A tow ball's pin is clamped through two horizontal steel jaws, one above the other, which project from a vertical steel mounting plate. This part ties the jaws together. Each jaw is 12 mm thick and 84 mm wide at the plate, and their facing surfaces are 58 mm apart.

Measured back from the plate, the pin's axis is at 157 mm, and the 25 mm pin must stay free. Its nut draws the jaws together by 0.2 mm and then stops on the pin's shoulder. The trailer puts 50 kg on the ball, which bumps turn into 1.5 kN up or down. The three existing pieces have fillet welds where they meet. Mud and road spray reach everything. We make 150 hitches a year.

The two jaws could share the load without help: 1,500 x 157 / 2 = 118 Nm on each 12 x 84 mm root is 58 MPa. But two separate plates flex like springs and let the pin rock at every bump.

A web on the centreline turns them into the flanges of one beam. Their second moment of area rises from 24,000 to about 2.5 million mm⁴, a hundred times as much.

I laser-cut it from 8 mm S355, which welds to the jaws and the plate. Its height is the 58 mm gap, so it also spaces the jaws while they are welded. It is 110 mm long and stops 34 mm short of the pin's surface. The two corners at the plate are cut off by 10 mm to clear the fillet welds between jaws and plate. That leaves 38 mm of height there, and 1.5 kN gives only 5 MPa of shear.

The model, in FreeCAD:

```python
"""Hitch web."""

import FreeCAD as App
import Part
from FreeCAD import Vector

PLATE = 8
HEAVY_PLATE = 12
JAW_Z = (196, 266)
HITCH_WEB_L = 110

gap = JAW_Z[1] - JAW_Z[0] - HEAVY_PLATE
points = [(0, 10), (10, 0), (HITCH_WEB_L, 0), (HITCH_WEB_L, gap), (10, gap), (0, gap - 10)]
outline = Part.makePolygon([Vector(x, -PLATE / 2, z) for x, z in points + points[:1]])
web = Part.Face(outline).extrude(Vector(0, PLATE, 0))

result = web
Part.show(result)
```
